On a machine that raises piles of boards, a light-beam sensor sits in an upright steel plate, 75 mm wide, 96 mm high and 6 mm thick with 6 mm corners, which has to be held parallel to the face of an 80 mm square post with a 60 mm space between them. The plate overlaps the post's face by 33 mm, and the sensor's axis is 53 mm from the plate's overlapping edge; its 24 mm nut and its lead need the space behind the plate. Allow for a 200 N knock on the sensor toward the post, in a dusty, damp shed; 120 are needed a year.

One flat plate set on edge between the post and the sensor's plate bridges the 60 mm space with two straight welds. A bent bracket would add an operation and do no more.

The stay is 60 × 70 × 6 mm S235, laser-cut and tumbled. It stands at the overlapping edge of the sensor's plate, far enough from the nut for a spanner and the lead. Its 70 mm height leaves 13 mm of the 96 mm plate free above and below, clear of the rounded corners.

A 200 N knock acts 50 mm from the stay's middle: 200 × 50 = 10 N m. Across a section 70 mm high and 6 mm thick that is 24 MPa, so no rib is needed.

CAD program (CadQuery, mm):

```python
"""Level stay, drawn lying flat about its middle: x spans the space from post to plate, and y is up on the machine."""

import cadquery as cq

LEVEL_STAY = (60, 70)
SENSOR_TAB_T = 6

result = cq.Workplane("XY").box(*LEVEL_STAY, SENSOR_TAB_T)
```
